Coolant at 120 bar must not escape through the slots in the nose of a tapping collet. Design the seal for one slot; with four to a collet, we need 8,000 a year. It sits in a radial hole 2.4 mm across, centred 2.5 mm behind the collet's front face. Measured from the collet's axis, the hole runs from the tap's shank at 8.0 mm out to the nut's cone at 14.74 mm, and that cone slopes at 30 degrees to the axis. A 0.8 mm slot crosses the hole lengthwise, so coolant pushes the seal toward the face. It goes in from outside, must stay in place when the tap is out, must bear on both shank and nut, and must not need trimming by hand.

Coolant pushes with 12 MPa x 0.8 mm x 6.74 mm = 65 N, and the rubber must not follow it into the slot. I take a hard FKM, 90 Shore A, compression moulded because cut cord would have the wrong ends and need trimming by hand.

The rod is 2.55 mm across, a 6 % squeeze that holds it by friction. Rubber keeps its volume, so length is set by fill: 6.99 mm on the axis gives about 17 % more rubber than the hole holds, and the surplus presses on shank and nut.

The inner end is hollowed to a 7.9 mm radius to follow the shank. The outer end is moulded at about 26 degrees, which steepens to the nut's 30 as the rod is squeezed thinner and longer. Both rims are rounded by 0.2 mm to lead it in; they may weep a little, so the seal has to be pressure-tested.

The part in build123d (millimetres):

```python
"""Plug. A round rod along y, as moulded. Pressed in, its ends follow the bore and the nose cone."""

from math import radians, tan
from build123d import *

FACE_D, NOSE_D, NOSE_ANGLE = 26.6, 32.7, 30  # seats in the ER32 nut
BORE_D = 16
SEAT_D, SEAT_Z = 2.4, 2.5
PLUG_D = 2.55  # free size, squeezed 6 % in its seat
PLUG_FILL = 1.17  # of the seat's volume: shank and nut squeeze the surplus into the slot
PLUG_BLEND = 0.2  # leads the plug into its seat


def nose_r(z):
    return FACE_D / 2 + z * tan(radians(NOSE_ANGLE))


SEAT_L = nose_r(SEAT_Z) - BORE_D / 2
PLUG_STRETCH = (PLUG_D / SEAT_D) ** 2
PLUG_L = PLUG_FILL * SEAT_L / PLUG_STRETCH
PLUG_R = BORE_D / 2 + (SEAT_L - PLUG_L) / 2  # its inner end, midway in the seat
PLUG_SLOPE = tan(radians(NOSE_ANGLE)) / PLUG_STRETCH * SEAT_D / PLUG_D  # steepens to the nose cone's

outer, rise = PLUG_R + PLUG_L, SEAT_Z * PLUG_SLOPE
with BuildPart() as plug:
    with BuildSketch(Plane.XZ):
        Polygon((PLUG_R, 0), (outer - rise, 0), (outer + rise, 2 * SEAT_Z), (PLUG_R, 2 * SEAT_Z), align=None)
    revolve(axis=Axis.Z)
    with BuildSketch(Plane.XZ), Locations((0, SEAT_Z)):
        Circle(PLUG_D / 2)
    extrude(amount=-NOSE_D / 2, mode=Mode.INTERSECT)
    fillet(plug.edges().filter_by(GeomType.LINE, reverse=True), PLUG_BLEND)

result = plug.part
```
